Design the sliding rod by which a lead-screw drive bends a robot finger. Take the cross pin at its upper end as datum, with z upwards.

The pin is a 2.01 mm dowel, 6 long. It carries a link 2 mm thick with an eye of 1.9 mm radius; on one finger the link is a ball link with an eye of 2.6 mm radius. The rod slides in a bronze bush of 6.5 mm bore, 10 long, which loses 0.03 when pressed in. With the rod right up, the bush lies 8 to 18 mm below the pin. With the rod down, the pin itself is inside the bush.

Below, the rod screws onto a nut's M5 × 0.5 spigot, which enters 6 mm. A thin lock nut on the same spigot tightens against the rod's foot and keeps it from turning. The 3 mm lead screw passes through that nut and rises about 16 mm into the rod. Peak force is 580 N along the axis. The rod is greased and works indoors. We need 1,500 a year.

A round sliding piece with an axial thread is a lathe job. I turn it from 17-4PH bar, bought hardened, then slot, cross-drill and polish it. Hard steel on the bronze bush wears well.

The diameter is 6.42 mm, which leaves 0.05 in the pressed bush. The rod reaches 20 mm below its pin, so it fills the bush's whole length even at the top of the stroke. The 6 mm pin stays within the diameter and can follow the rod into the bush.

The slot is 2.1 mm wide and goes 2.9 below the pin, enough for the larger eye. From below, a 3.3 mm hollow runs up 16.4 mm for the lead screw and stops 0.7 short of the slot. The M5 × 0.5 thread is 8 deep, so the rod can be turned on its spigot until the slot stands square.

Across the pin hole 10.7 mm² is left: 580 / 10.7 = 54 MPa, far below what this steel bears.

The part in CadQuery (millimetres):

```python
"""Push rod. Origin on its link pin."""

import cadquery as cq

PIN = 2
FINE_PITCH = 0.5
LEAD_IN = 0.3
ROD_PLAY = 0.08  # pressing of the bush takes 0.03 of it
PUSH_BORE = 6.5
PUSH_ABOVE = 2.2
PUSH_BELOW = 20
PUSH_SLOT = (2.1, 2.9)
PUSH_HOLLOW, PUSH_TAPPED = (3.3, 16.4), 8
NUT_SPIGOT = (5, 9)


def tapped(body, face, size, depth, run_out=2):
    """A blind thread, with its core hole some pitches deeper."""
    body = body.faces(face).workplane(origin=(0, 0, 0)).hole(size - FINE_PITCH, depth + run_out * FINE_PITCH)
    return body.faces(face).workplane(origin=(0, 0, 0)).hole(size, depth)


def rod_blank(bore, below, above):
    r = (bore - ROD_PLAY) / 2
    return (
        cq.Workplane("XY", origin=(0, 0, -below))
        .circle(r)
        .extrude(below + above)
        .faces("<Z or >Z")
        .edges()
        .chamfer(LEAD_IN)
    )


wide, deep = PUSH_SLOT
rod = rod_blank(PUSH_BORE, PUSH_BELOW, PUSH_ABOVE)
rod = rod.faces("<Z").workplane(origin=(0, 0, 0)).hole(*PUSH_HOLLOW)
rod = tapped(rod, "<Z", NUT_SPIGOT[0], PUSH_TAPPED)

slot = (
    cq.Workplane("XY", origin=(0, 0, -deep))
    .box(wide, 2 * PUSH_BORE, deep + PUSH_ABOVE, centered=(True, True, False))
)
pin_hole = cq.Workplane("YZ").circle(PIN / 2).extrude(PUSH_BORE, both=True)

result = rod.cut(slot).cut(pin_hole)
```
